The upper arm of a desktop robot is a pair of parallel plates, 4 mm thick, with a motor and belts between them. Drive torque enters through one plate only, and ties must carry the other plate's share across.

- Inner faces of the plates: 54 mm apart.
- Three ties, at (50, 24), (50, −24) and (146, 0) mm from the shoulder axis, measured along and across the arm.
- Each plate has a 4.5 mm clearance hole at each of these points.
- Peak torque is 10.3 N m, half of which crosses over. The most loaded tie takes 45 N sideways.
- A cable runs along the motor beside one of them, so a tie may be at most 11 mm in diameter.
- The plates come off for repair, one at a time.
- 300 a year.

Equal length matters most, because three unequal ties would twist the plates. I cut 10 mm bright aluminium bar to 54 mm and tap both ends M4, 8 mm deep. Either plate can then come off while the tie stays on the other.

With both ends held flat, 45 N sideways gives 45 x 27 = 1,215 N mm at each end, or 13 MPa in a 10 mm bar with its tapped hole taken off. The end face must not tip open either: at 2 kN of screw tension it resists 2,000 x 9.2 / 8 = 2,300 N mm, counted on the face inside its chamfer.

The diameter leaves 3 mm of wall round the thread; a 6 mm bar would leave 1 mm. It also keeps half a millimetre a side within the cable's limit. The 0.4 mm chamfers keep burrs off the faces that set the distance.

The part in CadQuery (millimetres):

```python
"""Upper arm tie."""

import cadquery as cq

UPPER_IN = 27
TIE_D = 10
LEAD_IN = 0.4


def tapped(body, plane, points, d, depth):
    """Blind tapped holes into the face at this plane: the thread, then the rest of the tap drill with its point."""
    core = {3: 2.5, 4: 3.3, 5: 4.2}[d] / 2
    end = depth + 0.6 * d
    hole = (
        cq.Workplane("XZ")
        .polyline([(0, 0), (0, -end - 0.6 * core), (core, -end), (core, -depth), (d / 2, -depth), (d / 2, 0)])
        .close()
        .revolve(360, (0, 0, 0), (0, 1, 0))
        .val()
    )
    holes = cq.Workplane(plane).pushPoints(points).eachpoint(lambda loc: hole.moved(loc), True)
    return body.cut(holes)


def turned(profile):
    """A solid of revolution about z from (diameter, z) corners."""
    return (
        cq.Workplane("XZ")
        .polyline([(d / 2, z) for d, z in profile])
        .close()
        .revolve(360, (0, 0, 0), (0, 1, 0))
    )


C = LEAD_IN


def rod_outside(d, length, edge=C):
    return [(d - 2 * edge, 0), (d, edge), (d, length - edge), (d - 2 * edge, length)]


d = TIE_D
length = 2 * UPPER_IN
thread = 4

bar = turned([(0, 0), *rod_outside(d, length), (0, length)])
bar = tapped(bar, cq.Plane((0, 0, length), (1, 0, 0), (0, 0, 1)), [(0, 0)], thread, 2 * thread)
bar = tapped(bar, cq.Plane((0, 0, 0), (1, 0, 0), (0, 0, -1)), [(0, 0)], thread, 2 * thread)

result = bar
```
